A floor robot's chassis rides on a wheel frame that rocks between two side brackets. Design the right one. Datum: x from the machine's middle, y from the wheel axle toward the tail, z from the ground, in mm.

- It hangs from a base plate whose underside is at z 262.
- Rocking pivot: M10 end of a shoulder screw at y −62, z 48. Stop: M8 end at y −66, z 140. Both seat on a face at x 201.5.
- The pivot carries 510 N, acting at x 196.5.
- A separate 4 mm gusset is welded to the base plate and to the bracket's outer face, at y −80 and down to z 62.
- The front bumper ends on a face at y −138, with M5 screws at x 281, z 205 and 249. Two sensor leads pass that face at x 240, z 248.
- Near axle height, a brush deck reaches back to y −93 and a bearing flange forward to y −53.
- Splashed with water. 1,000 a year.

The tight place is between brush deck and bearing flange: 40 mm, both of them moving. I give the bracket a neck 29 mm wide there, from y −87 to −58, which leaves 6 mm on the deck's side and 5 mm on the other.

In 4 mm mild steel that neck is enough for the weight, but not for a push from the side. The load acts 7 mm beside the sheet's middle, so it bends the neck by 510 × 7 = 3,570 N mm. Over 29 × 4² / 6 = 77 mm³ that is 46 MPa, plus 4 MPa of direct compression. The pivot also lies 10.5 mm behind the neck's middle: 510 × 10.5 = 5,355 N mm over 4 × 29² / 6 = 561 mm³ adds 10 MPa, which makes 60 MPa.

A side force of 250 N at the pivot, a quarter of what the two pivots carry, is another matter. At the neck's upper end, 72 mm higher, it gives 18,000 N mm and 234 MPa, where mild steel yields. Tyres can grip harder than that, so the bracket must not be used without its gusset. This is 18 mm deep at that height and raises the section to about 460 mm³, so the same force gives 39 MPa.

Above the neck the plate widens to 110 mm where it meets the base plate, which gives a long weld. The front edge is bent outward into a lug for the bumper, with two clinch nuts and a grommet hole. So one laser-cut blank with one bend serves pivot, stop and bumper. It is powder coated after welding.

The model, in build123d:

```python
"""Right drive bracket. Carries the axle's pivot and stop, and the end of the bumper; its neck passes between deck and bearing housing."""

import math
from build123d import *

TAIL = (0, 1, 0)
BUMPER_SCREW_X = 281
BUMPER_SCREWS_Z = (205, 249)
PLATE = 4
PLATE_Z = 262
BUMPER_LUG_Y = -138
CLINCH = {4: (5.4, 7.9, 2), 5: (6.4, 8.7, 2), 6: (8.7, 11, 4), 8: (10.5, 12.7, 5.5)}  # self-clinching nuts: hole, outside, height
M4_NUT, M5_NUT, M6_NUT, M8_NUT = (CLINCH[d][0] for d in (4, 5, 6, 8))
GROMMET = 16
LEAD_X, LEAD_Z = 240, 248  # the range sensors' leads run here, under the base plate
DRIVE_X = 200
BRACKET_X, GUSSET_Y = DRIVE_X + 1.5, -80  # the drive bracket's inner face, and the middle of the gusset on its outer face
AXLE_PIVOT = (-62, 48)
AXLE_STOP = (-66, 140)
AXLE_HOLES = (10.2, 8.2)


def tan(degrees):
    return math.tan(math.radians(degrees))


def outline(points, grow=0.0):
    """A closed outline through (u, v) or (u, v, corner radius), its sides moved outward by grow."""
    spots = [Vector(p[0], p[1]) for p in points]
    hand = math.copysign(1, sum(a.cross(b).Z for a, b in zip(spots, spots[1:] + spots[:1])))
    corners = []
    for k, p in enumerate(spots):
        a, b = (p - spots[k - 1]).normalized(), (spots[(k + 1) % len(spots)] - p).normalized()
        turn = math.atan2(a.cross(b).Z, a.dot(b))
        p += Vector(a.Y + b.Y, -a.X - b.X) * (hand * grow / (1 + a.dot(b)))
        r = points[k][2] if len(points[k]) > 2 else 0
        r = r and max(r + grow * math.copysign(1, hand * turn), 0.5)
        leg = r * math.tan(abs(turn) / 2)
        corners.append((p - a * leg, p + (b - a).normalized() * (r / math.cos(turn / 2) - r) if r else None, p + b * leg))
    edges = []
    for (start, middle, end), after in zip(corners, corners[1:] + corners[:1]):
        edges += [Edge.make_three_point_arc(start, middle, end)] if middle is not None else []
        edges += [Edge.make_line(end, after[0])] if (after[0] - end).length > 1e-6 else []
    return Wire(edges)


def profile(points, grow=0.0):
    """The outline as a face, to add to a sketch."""
    return Face(outline(points, grow))


def prism(plane, points, depth, draft=0.0, grow=0.0):
    """The outline drawn out from the plane; with draft it widens as it goes."""
    if not draft:
        return Solid.extrude(plane * profile(points, grow), plane.z_dir * depth)
    return Solid.make_loft([plane * outline(points, grow), plane.offset(depth) * outline(points, grow + abs(depth) * tan(draft))], ruled=True)


def peg(at, way, d, length, draft=0.0):
    """A boss, well or pin that starts at a point with diameter d, and widens by its draft."""
    plane = Plane(at, z_dir=way)
    return Solid.make_cone(d / 2, d / 2 + length * tan(draft), length, plane) if draft else Solid.make_cylinder(d / 2, length, plane)


def fold(line, t):
    """The section of a bent sheet: line is one face, the metal lies to its left, and each bend has the inside radius t."""
    spots, near, far = [Vector(*p) for p in line], [], []
    for k, p in enumerate(spots):
        a = (p - spots[k - 1] if k else spots[1] - p).normalized()
        b = (spots[k + 1] - p).normalized() if k + 1 < len(spots) else a
        q = p + Vector(-a.Y - b.Y, a.X + b.X) * (t / (1 + a.dot(b)))
        turn = round(a.cross(b).Z, 6)
        near.append((p.X, p.Y, turn and (2 * t if turn > 0 else t)))
        far.append((q.X, q.Y, turn and (t if turn > 0 else 2 * t)))
    return near + far[::-1]


def bore(points, way, d, depth):
    """Holes that start at the points. A tapped hole has its thread's major diameter."""
    return [peg(p, way, d, depth) for p in points]


def cut_holes(*groups):
    """In a sketch: round holes, each group a diameter and its places."""
    return [Pos(*p) * Face(Wire.make_circle(d / 2)) for d, places in groups for p in places]


lug, bend, (y, z), nose = BUMPER_SCREWS_Z[0] - 13, BUMPER_LUG_Y + 12, AXLE_PIVOT, GUSSET_Y - 7
with BuildPart() as bracket:
    with BuildSketch(Plane.YZ.offset(BRACKET_X)):
        add(profile([(bend, PLATE_Z), (bend, lug - 8, 10), (nose, 120, 20), (nose, z + 10, 20), (y - 12, z - 14, 12), (y + 14, z - 14, 12), (y + 14, z + 12, 10), (y + 4, 85, 30), (y + 4, 122, 30), (-16, 200, 30), (-16, PLATE_Z)]))
        add(cut_holes(*zip(AXLE_HOLES, ([AXLE_PIVOT], [AXLE_STOP]))), mode=Mode.SUBTRACT)
    extrude(amount=PLATE)
    add(prism(Plane.XY.offset(lug), fold([(BRACKET_X, bend), (BRACKET_X, BUMPER_LUG_Y), (BUMPER_SCREW_X + 7.5, BUMPER_LUG_Y)], PLATE), PLATE_Z - lug))
    add(bore([(BUMPER_SCREW_X, BUMPER_LUG_Y, z) for z in BUMPER_SCREWS_Z], (0, 1, 0), M5_NUT, PLATE), mode=Mode.SUBTRACT)
    add(peg((LEAD_X, BUMPER_LUG_Y, LEAD_Z), TAIL, GROMMET, PLATE), mode=Mode.SUBTRACT)

result = bracket.part
```
